A flat bronze link tilts the robot's wrist. At each end it swings on a pin that stands on an aluminium lever, and that pin is your part: 400 a year.

Datum is the lever's flat face. The lever has a reamed seat 7 mm across and 1.5 mm deep, with an M3 thread on its axis below. The link is 3 mm thick, with 7 mm eyes in ends 12 mm across. It needs 0.2 mm of play on each side and must not come off.

The wrist drive peaks at 13 N m on a 22 mm lever and swings it 45° each way, so the link pulls or pushes with up to 13 / (0.022 × cos 45°) = 840 N. The movement is slow and goes back and forth. The lab must be able to take the pin out again.

Small, round and loaded sideways, the pin is turned from 42CrMo4 bar and blackened.

It is a headed sleeve. An M3 screw through its 3.2 mm bore clamps the foot to the floor of the seat. The 6.96 mm shank fits the reamed seat closely, so the side load goes into the lever and not through the screw. With the screw out, the pin lifts off.

Above the lever's face the shank is 3.4 mm long: the link's 3 mm plus 0.2 mm of play on each side. A 10 mm head, 1 mm thick, keeps the link on. Overall length is 5.9 mm.

The link's middle is 1.7 mm from the face, so 840 N bends the shank with 1.4 N m, about 45 MPa in this hollow section. Pressure in the bronze eye is 840 / (7 × 3) = 40 MPa, which suits slow swinging.

CAD program (build123d, mm):

```python
"""Wrist pin. A screw through it clamps its foot to the floor of a reamed seat; its head keeps the link on."""

import math
from build123d import *

SLIP = 0.04
WRIST_LINK_T = 3
WRIST_LINK_PLAY = 0.2
WRIST_PIN_D = 7
WRIST_PIN_SEAT = 1.5
WRIST_PIN_HEAD = (10, 1)
WRIST_PIN_L = WRIST_PIN_SEAT + WRIST_LINK_T + 2 * WRIST_LINK_PLAY + WRIST_PIN_HEAD[1]


def polar(radius, angle, centre=(0, 0)):
    return centre[0] + radius * math.cos(math.radians(angle)), centre[1] + radius * math.sin(math.radians(angle))


def belt(*wheels):
    """The outline of a belt laid anticlockwise round wheels (u, v, radius); a negative radius is a hollow, 0 a sharp corner."""
    spans = []
    for (u0, v0, r0), (u1, v1, r1) in zip(wheels, wheels[1:] + wheels[:1]):
        normal = math.degrees(math.atan2(v1 - v0, u1 - u0) - math.acos((r0 - r1) / math.hypot(u1 - u0, v1 - v0)))
        spans.append((polar(r0, normal, (u0, v0)), polar(r1, normal, (u1, v1)), normal))
    with BuildSketch(mode=Mode.PRIVATE) as sketch:
        with BuildLine():
            for (u, v, r), before, after in zip(wheels, spans[-1:] + spans, spans):
                if r:
                    turn = (after[2] - before[2]) % 360 - (360 if r < 0 else 0)
                    ThreePointArc(before[1], polar(r, before[2] + turn / 2, (u, v)), after[0])
                Line(after[0], after[1])
        make_face()
    return sketch.sketch


def outline(*corners):
    """A polygon through corners (u, v) or (u, v, radius)."""
    if sum(a[0] * b[1] - a[1] * b[0] for a, b in zip(corners, corners[1:] + corners[:1])) < 0:
        corners = corners[::-1]
    wheels = []
    for before, corner, after in zip(corners[-1:] + corners, corners, corners[1:] + corners[:1]):
        here, radius = Vector(*corner[:2]), corner[2] if len(corner) > 2 else 0
        back, on = (Vector(*before[:2]) - here).normalized(), (Vector(*after[:2]) - here).normalized()
        sine = on.cross(back).Z
        centre = here + (back + on) * (radius / abs(sine)) if radius else here
        wheels.append((centre.X, centre.Y, math.copysign(radius, sine)))
    return belt(*wheels)


def half_section(*corners):
    """A turned profile on the XZ plane through corners (diameter, z) or (diameter, z, chamfer)."""
    flat, points = [Vector(c[0] / 2, c[1]) for c in corners], []
    for corner, before, here, after in zip(corners, flat[-1:] + flat, flat, flat[1:] + flat[:1]):
        points += [here + (other - here).normalized() * corner[2] for other in (before, after)] if len(corner) > 2 else [here]
    return Plane.XZ.location * outline(*[(p.X, p.Y) for p in points])


def turned_piece(*corners):
    with BuildPart() as piece:
        revolve(half_section(*corners), Axis.Z)
    return piece.part


d, (head, high), top = WRIST_PIN_D - SLIP, WRIST_PIN_HEAD, WRIST_PIN_L - WRIST_PIN_SEAT

result = turned_piece((3.2, -WRIST_PIN_SEAT), (d, -WRIST_PIN_SEAT, 0.2), (d, top - high), (head, top - high), (head, top), (3.2, top))
```
